A tether winch has its drum between two side plates. At each plate a housing carries the drum's bearing; 40 housings a year. Distances along the axis count from the plate's outer face.

- Plate: aluminium, 8 mm thick, with a 62 mm bore and four M5 threads on a 76 mm circle.
- Bearing: 6205, 25 × 52 × 15 mm. Its inboard face lies 12 mm inboard of the datum.
- The drum's length scatters, so the outer ring must be free to move 0.3 mm outward, and no further.
- The shaft goes on outward through the housing.
- A belt pulley 94 mm across turns 10 mm outside the plate, over the screws.
- Radial load up to 1 kN from belt and tether.
- The housing must come off from outside, with the plates in place.

The 10 mm under the pulley sets the flange. At 6 mm thick, with low button-head M5 screws of 2.75 mm, it leaves 1.25 mm of air.

A spigot of 61.96 mm centres the housing in the plate and runs 12 mm inward, past the plate's inner face, so the bearing sits level with its end. The 52 mm seat is 15.3 mm deep: the ring's 15 mm plus the float. Behind it a lip with a 45 mm bore stops the ring and lets the shaft through.

The load is mild. On the seat's projected area 1,000 / (52 × 15) gives 1.3 MPa, so 6061 is ample. What matters is that seat and spigot share one axis. Both open toward the same end, so they are turned in one chucking; then the back is faced and four 5.5 mm holes are drilled in the 90 mm flange.

The part in FreeCAD (millimetres):

```python
"""Bearing housing. z = 0 is the spigot's inboard end and +Z points inboard; the plate's outer face lies at z = -12."""

import math
import FreeCAD as App
import Part
from FreeCAD import Vector

UP = Vector(0, 0, 1)


def polar(radius, angle):
    return radius * math.cos(math.radians(angle)), radius * math.sin(math.radians(angle))


def circle_of(radius, count, first=0):
    return [polar(radius, first + k * 360 / count) for k in range(count)]


CLEAR = {3: 3.4, 4: 4.5, 5: 5.5, 6: 6.6, 8: 9, 10: 11}
BEARING_D = 52
BEARING_W = 15
END_FLOAT = 0.3
HOUSING_D, HOUSING_SPIGOT, HOUSING_L, HOUSING_LIP, HOUSING_SCREWS = 90, 62, 18, 45, circle_of(38, 4, 45)
HOUSING_FLANGE = 6


def turn(profile):
    """Revolves (radius, z) points about Z."""
    points = [Vector(r, 0, z) for r, z in profile]
    half = Part.Face(Part.makePolygon(points + points[:1]))
    return half.revolve(Vector(0, 0, 0), UP, 360)


HOUSING_HOLES = [Part.makeCylinder(CLEAR[5] / 2, HOUSING_FLANGE, Vector(*p, -HOUSING_L), UP) for p in HOUSING_SCREWS]
SPIGOT_R = HOUSING_SPIGOT / 2 - 0.02
HOUSING_OUTSIDE = [(HOUSING_D / 2, -HOUSING_L), (HOUSING_D / 2, HOUSING_FLANGE - HOUSING_L), (SPIGOT_R, HOUSING_FLANGE - HOUSING_L), (SPIGOT_R, -0.5), (SPIGOT_R - 0.5, 0)]
HOUSING_INSIDE = [(BEARING_D / 2 + 0.5, 0), (BEARING_D / 2, -0.5), (BEARING_D / 2, -BEARING_W - END_FLOAT), (HOUSING_LIP / 2, -BEARING_W - END_FLOAT), (HOUSING_LIP / 2, -HOUSING_L)]


def make_bearing_housing():
    housing = turn(HOUSING_OUTSIDE + HOUSING_INSIDE)
    return housing.cut(HOUSING_HOLES)


result = make_bearing_housing()
Part.show(result)
```
